A crawler chain needs a plate under each link pair to spread the load and carry a replaceable rubber pad. The datum is the middle of the face that meets the links. The links' feet lie 19 to 44 mm to each side of the chain line and the joint pins 22 mm above the face, 46.8 mm from the datum along the track at one end and 54.8 mm at the other; plates repeat every 101.6 mm, and the chain must be able to bend back a few degrees. The pad's base is 52 × 244 mm, it stands 46 mm below the datum, and its two M12 studs are 175 mm apart across the track. When the pad is worn out, the plate itself must still grip. Keep within 280 mm across the track. A kerb edge can put 16.4 kN on one plate. 9,600 a year.

A flat plate stiff enough for a kerb would be heavy. I use a 6 mm web with two ribs along its edges, 20 mm high. They stiffen the plate, enclose the pad's base and grip the ground once the pad has lost 26 mm.

It is 250 mm across the track, just beyond the pad's base. Along the track it measures 97 mm, so 4.6 mm stays open to the next shoe and the chain can bend back about 9°. One edge ends in a raised lip.

At 9,600 a year the section is drop forged. The parting line lies 5 mm from the link face, and the sides have 5° of draft. The two stud holes are drilled afterwards, 13.5 mm for M12.

The steel is 23MnB4: it welds to the links, which are 42CrMo4 and must be preheated to about 250 °C against cracks, and is then quenched and tempered with them to 1,100 MPa. A kerb is worst when the pad is worn and the ribs' ends bear on it, 80 mm outside the links' feet: 16.4 kN × 80 mm on a section modulus of 1,680 mm³ is 780 MPa. The yield point is about 990 MPa, so I expect the plate to hold, but this is still to be tested.

CAD program (FreeCAD, mm):

```python
"""Shoe."""

import math
import FreeCAD as App
import Part
from FreeCAD import Vector

PITCH = 101.6
FORGE_DRAFT = 5
SHOE_W, SHOE_T, SHOE_PARTING, GROUSER_H = 250, 6, 5, 20  # SHOE_T is the web, between the links and the pad
SHOE_HEEL, SHOE_LIP, LIP_ROOT, LIP_H, LIP_GROOVE = 46, 51, 44, 13, 8
GROUSER_ROOT, GROUSER_IN, GROUSER_OUT = 31, 35, 42
STUD_SPAN = 175
STUD_HOLE = 13.5


def tan(angle):
    return math.tan(math.radians(angle))


def outline(points, y):
    """A closed outline through (x, z) points at y; a third number rounds that corner."""
    corners = [Vector(p[0], y, p[1]) for p in points]
    bends = []
    for i, p in enumerate(points):
        corner = corners[i]
        if len(p) == 2:
            bends.append([corner])
            continue
        r = p[2]
        back = (corners[i - 1] - corner).normalize()
        ahead = (corners[(i + 1) % len(corners)] - corner).normalize()
        half = back.getAngle(ahead) / 2
        setback = r / math.tan(half)
        middle = corner + (back + ahead).normalize() * (r / math.sin(half) - r)
        bends.append([corner + back * setback, middle, corner + ahead * setback])
    edges = []
    for i, bend in enumerate(bends):
        edges.append(Part.LineSegment(bends[i - 1][-1], bend[0]).toShape())
        if len(bend) == 3:
            edges.append(Part.Arc(*bend).toShape())
    return Part.Face(Part.Wire(edges))


def make_shoe_forging():
    """Two grousers and a beaded lip; z points to the ground."""
    lean = tan(FORGE_DRAFT)
    section = [(-LIP_ROOT, 0), (SHOE_HEEL - SHOE_PARTING * lean, 0), (SHOE_HEEL, SHOE_PARTING), (GROUSER_OUT, GROUSER_H, 1.5), (GROUSER_IN, GROUSER_H, 1.5), (GROUSER_ROOT, SHOE_T, 5),
               (-GROUSER_ROOT, SHOE_T, 5), (-GROUSER_IN, GROUSER_H, 1.5), (-GROUSER_OUT, GROUSER_H, 1.5), (-LIP_ROOT, LIP_GROOVE, 1.5), (3.5 - SHOE_LIP, LIP_H, 1.5), (0.8 - SHOE_LIP, LIP_H, 1.5), (-SHOE_LIP, SHOE_PARTING)]
    ends = [(SHOE_W / 2 - (SHOE_PARTING + 1) * lean, -1), (SHOE_W / 2, SHOE_PARTING), (SHOE_W / 2 - GROUSER_H * lean, SHOE_PARTING + GROUSER_H)]
    bar = outline(section, -SHOE_W).extrude(Vector(0, 2 * SHOE_W, 0))
    side = [Vector(-PITCH, y, z) for y, z in [*ends, *[(-y, z) for y, z in reversed(ends)]]]
    blank = Part.Face(Part.makePolygon(side + side[:1])).extrude(Vector(2 * PITCH, 0, 0))
    return bar.common(blank).removeSplitter()


shoe = make_shoe_forging()
holes = [Part.makeCylinder(STUD_HOLE / 2, SHOE_T + 2, Vector(0, y, -1)) for y in (-STUD_SPAN / 2, STUD_SPAN / 2)]

result = shoe.cut(holes)
Part.show(result)
```
